Folding bellows protect a toothed guide rail from weld spatter. Each end of a bellows needs a rigid, removable frame to stick to. Sizes are from the rail's centre line and the face that it stands on.
- The rail is 23 mm wide and 28 mm high, and passes through the frame without touching.
- The frame is screwed to the end of a gearbox or guide car, over a 2 mm rubber wiper, or to a plate at the rail's end. All have M4 threads 28 mm to each side, 20 mm up.
- The bellows is 70 mm wide and 41 mm high, with 11 mm folds, and is held by hook-and-loop tape.
- Two M5 set screws in the gearbox's end, 35 mm to each side and 43 mm up, must stay in reach of a key.
- The load is a few newtons of pull. Fitters remove the bellows for service.
- 3,600 a year.

This is a flat frame under a light load, so I laser-cut it from 4 mm aluminium 5052-H32, with no bending. It also presses the wiper evenly, which thin sheet wouldn't.

The outline is 74 mm wide and reaches from 2 to 42 mm up, a little beyond the bellows' sides and top. A notch, open at the bottom, leaves 1 mm beside and above the rail, so the frame drops on from above with the rail in place.

The upper corners are cut off by 10 mm. A square corner would cover the lower part of the set screws; cut off, the edge is at 34 mm where the screws stand at 43 mm.

Two 4.5 mm holes are countersunk to 9 mm. The screw heads lie flush, and the tape gets a flat face.

The part in FreeCAD (millimetres):

```python
"""Small bellows frame. It lies flat: x across the rail from its centre line, y up from the face that the rail stands on."""

import FreeCAD as App
import Part
from FreeCAD import Vector

BOTH = (-1, 1)
CLEAR = {4: 4.5, 5: 5.5, 6: 6.6, 8: 9, 10: 11}  # ISO 273 medium

axis = 37  # pinion axis, where the housing splits
module = 1
teeth = 20
shift = 0
rail_w = 23
width, top, corner = 74, 42, 10  # bellows frame

radius = module * teeth / 2
pitch_line = axis - radius - shift * module
rail_top = pitch_line + module

FRAME_T = 4
FRAME_BOTTOM, FRAME_SCREW = 2, (28, 20)
CONE = 9  # 90 degree countersink: diameter


def mirrored(half):
    """A closed outline from its right half, given from the bottom up."""
    return [*half, *[(-u, v) for u, v in reversed(half)]]


def prism(points, depth):
    """Extrudes an outline along its plane's normal."""
    corners = [Vector(x, y, 0) for x, y in points]
    return Part.Face(Part.makePolygon(corners + corners[:1])).extrude(Vector(0, 0, depth))


notch_x, notch_top, notch_r = rail_w / 2 + 1, rail_top + 1, 1
notch = [(notch_x, notch_top), (notch_x, FRAME_BOTTOM)]
frame_half = [(width / 2 - 2, FRAME_BOTTOM), (width / 2, FRAME_BOTTOM + 2), (width / 2, top - corner), (width / 2 - corner, top)]

frame = prism(mirrored(notch + frame_half), FRAME_T)
notch_corners = [e for e in frame.Edges
                 if abs(abs(e.CenterOfMass.x) - notch_x) < 1e-4 and abs(e.CenterOfMass.y - notch_top) < 1e-4]
frame = frame.makeFillet(notch_r, notch_corners)

bore = CLEAR[4]
sink = (CONE - bore) / 2
for i in BOTH:
    x, y = i * FRAME_SCREW[0], FRAME_SCREW[1]
    frame = frame.cut(Part.makeCylinder(bore / 2, FRAME_T, Vector(x, y, 0)))
    frame = frame.cut(Part.makeCone(bore / 2, CONE / 2, sink, Vector(x, y, FRAME_T - sink)))

result = frame
Part.show(result)
```
